A prosthetic forearm hangs from the wearer's elbow by this piece, which continues a rigid socket past its rim. Taking that rim as datum, the socket is 65.4 mm across there and 66 mm across 31 mm toward the wrist; its opening at the rim is an oval of 63 x 58 mm, long across the elbow's bones, and on one face the rim is cut back about 11 mm toward the wrist; four inserts of 4 mm pass through 26 mm toward the wrist, 40° either side of the oval's short axis on both faces, where the surrounding shell has a bore of 70.6 mm. The elbow's bones are 63 mm across, 4 mm beyond the rim, and the arm is slimmer above them; it must push in and pull out by hand, against skin, and should carry up to 245 N when a bag is lifted (500 pieces are made a year).

The piece has to spread over bone and close behind it, so it is moulded in TPU.

Two ears reach 33 mm past the rim at the sides. Their throat is 52 mm wide, 25 mm past the rim, so each springs out 5.5 mm as the 63 mm elbow goes through. They are 4.8 mm thick at the throat. Between them the edge is cut back, which lets each ear bend by itself. Spreading takes an estimated 43 N an ear, still to be tested. At that force the undercut doesn't bear 245 N: it slopes 23° at most, so with a friction of 0.5 on skin the two ears let go at 2 x 43 x tan(23° + 27°), about 100 N, which is 145 N short. So a shoulder harness for the bag is asked of the arm's designer: on each side a 25 mm webbing strap, rated for the whole 245 N, loops from one of that side's two insert screws to the other. Webbing and washer add 2 mm under each screw's head, so M3 x 10 screws are asked for in place of M3 x 8. The straps lie outside the shell, and the brim keeps its shape. The harness is to be tested at 245 N.

The skirt is 2 mm thick, which fits between socket and shell. Four 4 mm holes, drilled in a jig, let the inserts pin it.

The throat is an undercut for a one-sided core, so core and cavity meet there.

CAD program (CadQuery, mm):

```python
"""Socket brim. X runs along the forearm toward the wrist, and the socket's rim lies at x = -234; Z is the oval's short axis."""

import math
import cadquery as cq

SOCKET_END = -234
BRIM_LINE = [(-200, 35.1, 35.1), (-238, 34.6, 34.5), (-248, 33, 33.2), (-259, 30.8, 32), (-270, 30.6, 31.7)]
BRIM_ROOM = [(SOCKET_END + 1, 31.6, 29.1), (-238, 31.5, 29), (-248, 29.5, 28.8), (-259, 26, 28.6), (-271, 31, 29.5)]
BRIM_BORE = (33.1, 32.75)  # its radius at the skirt's edge, and at the socket's end
SOCKET_BRIM = [(-240, -45), (-244, -28), (-259, -15), (-267, -2), (-259, 10), (-240, 19), (-224, 32), (-218, 45)]
SOCKET_SCREWS, SOCKET_INSERT = [(-208, a) for a in (40, 140, -140, -40)], (4, 6)


def arch(half, high):
    """Thirteen evenly spaced points over half an ellipse, and its length."""
    fine = [complex(half * math.cos(k * math.pi / 400), high * math.sin(k * math.pi / 400)) for k in range(401)]
    run = [0]
    for a, b in zip(fine, fine[1:]):
        run.append(run[-1] + abs(b - a))
    points = [fine[0]]
    for k in range(1, 12):
        i = max(j for j, s in enumerate(run) if s <= run[-1] * k / 12)
        points.append(fine[i] + (fine[i + 1] - fine[i]) * (run[-1] * k / 12 - run[i]) / (run[i + 1] - run[i]))
    return [*points, fine[-1]], run[-1]


def section(x, half, high):
    """A closed oval section at x, in four quarters."""
    edges = []
    for rise in (high, -high):
        points, run = arch(half, rise)
        ends = [cq.Vector(0, 0, turn * math.copysign(run / 12, rise)) for turn in (1, -1)]
        edges.append(cq.Edge.makeSpline([cq.Vector(x, p.real, p.imag) for p in points], tangents=ends, parameters=list(range(13)), scale=False))
    upper, lower = edges
    return cq.Wire.assembleEdges([upper.trim(0, 6), upper.trim(6, 12), lower.trim(6, 12), lower.trim(0, 6)])


def even(rows, count):
    """Rows at even steps, on curves that pass through the given ones and never overshoot them."""
    steps = [math.hypot(b[0] - a[0], max(abs(v - u) for u, v in zip(a[1:], b[1:]))) for a, b in zip(rows, rows[1:])]
    rates = [[(v - u) / h for u, v in zip(a, b)] for a, b, h in zip(rows, rows[1:], steps)]
    slopes = [rates[0], *([2 * p * q / (p + q) if p * q > 0 else 0 for p, q in zip(a, b)] for a, b in zip(rates, rates[1:])), rates[-1]]
    out = []
    for i in range(count):
        s, k = i * sum(steps) / (count - 1), 0
        while k < len(steps) - 1 and s > steps[k]:
            s, k = s - steps[k], k + 1
        t, h = s / steps[k], steps[k]
        out.append([(1 + 2 * t) * (1 - t) ** 2 * a + t * (1 - t) ** 2 * h * p + t * t * (3 - 2 * t) * b + t * t * (t - 1) * h * q for a, b, p, q in zip(rows[k], rows[k + 1], slopes[k], slopes[k + 1])])
    return out


def socket_body(rows):
    return cq.Workplane(obj=cq.Solid.makeLoft([section(*row) for row in even(rows, 40)]))


# The room for the socket in the brim's skirt
brim_bore = (
    cq.Workplane("XY")
    .polyline([(BRIM_LINE[0][0] + 1, 0), (BRIM_LINE[0][0] + 1, BRIM_BORE[0]), (SOCKET_END, BRIM_BORE[1]), (SOCKET_END, 0)])
    .close()
    .revolve(360, (0, 0, 0), (1, 0, 0))
)

# All that lies beyond the brim's line (x, z) at the elbow
beyond = (
    cq.Workplane("XZ")
    .spline(SOCKET_BRIM)
    .lineTo(-300, SOCKET_BRIM[-1][1])
    .lineTo(-300, SOCKET_BRIM[0][1])
    .close()
    .extrude(50, both=True)
)

result = socket_body(BRIM_LINE).cut(brim_bore).cut(socket_body(BRIM_ROOM)).cut(beyond)

# Radial screw holes through the skirt
for x, turn in SOCKET_SCREWS:
    hole = cq.Workplane("XY", origin=(x, 0, 0)).circle(SOCKET_INSERT[0] / 2).extrude(40)
    result = result.cut(hole.rotate((0, 0, 0), (1, 0, 0), turn))
```
